On the side of a launcher's tilting head, a stepper has to be held so that its pinion climbs a toothed sector on the fixed arm. Positions are forward and up from the tilt axis. The motor's axis belongs 35 mm out, 47° below forward; it has a 22 mm pilot and M3 holes on a 31 mm square. Three posts on the head end in one plane at (40, 1), (28, 16) and (-2, -42), with holes for 2.9 mm tapping screws. The arm and its sector, 29 mm in radius, lie 1 mm behind that plane. A magnet in the arm at (-15, 0) trips a flat switch on the outside, screwed 12 mm below it. A cover encloses everything within -22.5 to 48.5 and -50.5 to 23.5, with M3 screws at (-13, -38) and (40, 14). Inside, its two upper corners are cut off at 45° by 7.5 mm and the lower rear one by 9.5 mm. The tooth force reaches 36 N. 2,000 a year, indoors.

All the interfaces lie in one plane, so this is a flat plate, laser cut from 2.28 mm galvanised steel. It measures 70.4 x 73.4 mm, follows the inside of the cover and so locates it. The cut holes set the 35 mm centre distance, but for a play of 0.15 mm round the post screws and 0.1 mm round the motor's pilot. A pinion 0.25 mm too close would lose 2 x 0.25 x tan 20° = 0.18 mm of backlash, and the teeth have only 0.16 mm. So the plate is pressed away from the sector while its post screws are tightened.

The motor is held by three screws, not four. Their heads are 2.4 mm high and face the arm, which is only 1 mm away. The fourth hole would lie at (8.4, -10.1), 13 mm from the tilt axis, where the arm is always behind it. The other three are more than 40 mm out and pass clear. Three M3 screws are ample for 36 N.

The pilot hole is 22.2 mm, wide enough for the pinion to pass with the motor. The switch looks through a 9 mm window, because steel in between would divert the magnet's field. The switch's and the cover's screws go into M3 threads cut in the sheet, four and a half turns each.

The model, in CadQuery:

```python
"""Tilt plate."""

import math
import cadquery as cq

WALL = 2.5
SHEET = 2.28
SMALL_FREE = 3.2
M3_FREE = 3.4
PIVOT = (92, 99)  # tilt axis in the arm's own coordinates; the plate's origin lies on this axis
HALL_SCREW = 12
HALL_WINDOW = 9
AIM_M = 1
PINION_TEETH = 14
TILT_TEETH = 56
STEPPER_PILOT = 22
STEPPER_HOLES = [(x, y) for x in (-15.5, 15.5) for y in (-15.5, 15.5)]
CHEEK_MAGNET = (PIVOT[0] - 15, PIVOT[1])
TILT_SPAN, TILT_LINE = AIM_M * (TILT_TEETH + PINION_TEETH) / 2, -47
TILT_MOTOR_AT = (TILT_SPAN * math.cos(math.radians(TILT_LINE)), TILT_SPAN * math.sin(math.radians(TILT_LINE)))
TILT_MOTOR_HOLES = [(TILT_MOTOR_AT[0] + x, TILT_MOTOR_AT[1] + z) for x, z in STEPPER_HOLES if (x, z) != (-15.5, 15.5)]
TILT_POSTS = [(40, 1), (28, 16), (-2, -42)]
TILT_COVER = [(-25, -42), (-14, -53), (51, -53), (51, 17), (42, 26), (-16, 26), (-25, 17)]
COVER_ROUND = 7
COVER_SMALL_ROUND = 6  # the two corners at the lower left
TILT_COVER_SCREWS = [(-13, -38), (40, 14)]

TILT_SENSOR_AT = (CHEEK_MAGNET[0] - PIVOT[0], 0)
TILT_TAPS = [*TILT_COVER_SCREWS, (TILT_SENSOR_AT[0], -HALL_SCREW)]

# the plate sits inside the cover's wall
inset = WALL + 0.3
plate = (
    cq.Workplane("XY")
    .polyline(TILT_COVER)
    .close()
    .offset2D(-inset, "intersection")
    .extrude(SHEET)
    .edges("|Z and (not <(1,1,0))")
    .fillet(COVER_ROUND - inset)
    .edges("|Z and <(1,1,0)")
    .fillet(COVER_SMALL_ROUND - inset)
)

for spots, d in [
    ([TILT_MOTOR_AT], STEPPER_PILOT + 0.2),
    (TILT_MOTOR_HOLES, M3_FREE),
    (TILT_POSTS, SMALL_FREE),
    ([TILT_SENSOR_AT], HALL_WINDOW),
    (TILT_TAPS, 3),
]:
    plate = plate.cut(cq.Workplane("XY").pushPoints(spots).circle(d / 2).extrude(SHEET))

result = plate
```
